- Anchors the lower end of a spring balancer on top of a robot's shoulder casting.
- Datum: the machined pad it stands on, 267 × 113 mm, its length tapering to about 260 mm at the outboard edge, near the pad's middle.
- It holds a level steel pin, 36 mm in diameter, with its axis 52 mm above the pad. The pin is pressed in and must not turn.
- The balancer's eye hangs on the pin with its middle 69 mm outboard of the datum; its inner face is at 51 mm.
- With the arm upright, the balancer's 184 mm end cap comes down to 84 mm above the pin's axis.
- Pull on the eye: 8.8 kN nearly level at full lean, about 4.4 kN straight up with the arm upright.
- Two per robot, 800 a year. Outdoor-grade paint is not needed; oil mist is present.

The pull is level and 52 mm up, which tips the bracket by 8.8 × 52 = 458 N m. It also lies 69 mm to one side, which twists it by 607 N m. A long foot answers both: 190 × 68 mm, with four M12 screws on 150 × 40 mm.

The upright narrows from the foot to a round head of 42 mm radius, which passes the end cap with 42 mm to spare. It keeps the full 68 mm width, so the pin is gripped over nearly twice its diameter. That long press seat carries the overhung eye.

At 800 a year I cast it in ductile iron. The hole is cast through, with draft from both sides. The sole and both side faces are milled, and the hole is bored to 36 H7. The screws' spot faces leave 20 mm of iron under the heads.

The part in CadQuery (millimetres):

```python
"""Balancer bracket."""

import math
import cadquery as cq

SHOULDER_Z = 950
DRAFT, RIDGE_DRAFT, STOCK = 2, 1.05, 3  # sand castings
LEAD = 1  # lead-in of milled seats

CROWN_Z = SHOULDER_Z + 218  # the pad on top of each cheek
BALANCER_RISE = 270
BRACKET_HALF, BRACKET_FOOT, BRACKET_AXIS = 34, 20, SHOULDER_Z + BALANCER_RISE - CROWN_Z
COLUMN = [(10, 60), (30, 46), (BRACKET_AXIS, 42)]  # level, half width


def corner(a, b, r):
    """Start, middle and end of the rounding between a drafted wall and the side face."""
    lean = math.radians(DRAFT)
    x, y = a - (r + (b - r) * math.sin(lean)) / math.cos(lean), b - r
    return [(x + r * math.cos(math.radians(t)), y + r * math.sin(math.radians(t))) for t in (DRAFT, 45, 90)]


def section(level, a, b, r):
    """A rounded rectangle across the axis, drafted both ways from the parting."""
    (x1, y1), (x2, y2), (x3, y3) = corner(a, b, r)
    return (
        cq.Workplane("XY", origin=(0, 0, level))
        .moveTo(a, 0)
        .lineTo(x1, y1)
        .threePointArc((x2, y2), (x3, y3))
        .lineTo(-x3, y3)
        .threePointArc((-x2, y2), (-x1, y1))
        .lineTo(-a, 0)
        .lineTo(-x1, -y1)
        .threePointArc((-x2, -y2), (-x3, -y3))
        .lineTo(x3, -y3)
        .threePointArc((x2, -y2), (x1, -y1))
        .close()
    )


def even(rows, count=17):
    """Rows at even steps, on a curve that passes through the given ones and never overshoots."""
    p, q = [(b[1] - a[1]) / (b[0] - a[0]) for a, b in zip(rows, rows[1:])]
    slopes = [p, 2 * p * q / (p + q), 0]
    out = []
    for i in range(count):
        z = rows[0][0] + (rows[-1][0] - rows[0][0]) * i / (count - 1)
        k = 0 if z < rows[1][0] else 1
        (z0, a), (z1, b) = rows[k], rows[k + 1]
        h = z1 - z0
        t = (z - z0) / h
        out.append((z, (1 + 2 * t) * (1 - t) ** 2 * a + t * (1 - t) ** 2 * h * slopes[k]
                    + t * t * (3 - 2 * t) * b + t * t * (t - 1) * h * slopes[k + 1]))
    return out


half = BRACKET_HALF + STOCK

# foot, its top drafted as a ridge
ridge_z = BRACKET_FOOT + STOCK - 0.5
eave_z = ridge_z - 40 * math.tan(math.radians(RIDGE_DRAFT))
roof = (
    cq.Workplane("YZ")
    .polyline([(-40, 0), (40, 0), (40, eave_z), (0, ridge_z), (-40, eave_z)])
    .close()
    .extrude(100, both=True)
)
foot = section(0, 95, half, 8).extrude(BRACKET_FOOT + STOCK).intersect(roof)

# column, closed by a barrel about the bore
depth = half - 0.5
column = cq.Workplane(obj=cq.Solid.makeLoft([section(z, a, depth, 6).val() for z, a in even(COLUMN)]))

radius = COLUMN[-1][1]
(x1, y1), (x2, y2), (x3, y3) = corner(radius, depth, 6)
barrel = (
    cq.Workplane("XY", origin=(0, 0, BRACKET_AXIS))
    .moveTo(0, -depth)
    .lineTo(x3, -y3)
    .threePointArc((x2, -y2), (x1, -y1))
    .lineTo(radius, 0)
    .lineTo(x1, y1)
    .threePointArc((x2, y2), (x3, y3))
    .lineTo(0, depth)
    .close()
    .revolve(180, (0, 0), (0, -1))
)

# side faces
part = foot.union(column.union(barrel)).intersect(cq.Workplane("XY").box(200, 2 * BRACKET_HALF, 200))

# seat with its lead-in
seat_r = 36 / 2
seat = (
    cq.Workplane("XY", origin=(0, 0, BRACKET_AXIS))
    .polyline([
        (0, BRACKET_HALF),
        (seat_r + LEAD, BRACKET_HALF),
        (seat_r, BRACKET_HALF - LEAD),
        (seat_r, -BRACKET_HALF - 0.5),
        (0, -BRACKET_HALF - 0.5),
    ])
    .close()
    .revolve(360, (0, 0), (0, 1))
)
part = part.cut(seat)

# spot-faced bolt holes
result = (
    part.copyWorkplane(cq.Workplane("XY", origin=(0, 0, BRACKET_FOOT + 4)))
    .rarray(150, 40, 2, 2)
    .cboreHole(13.5, 22, 4)
)
```
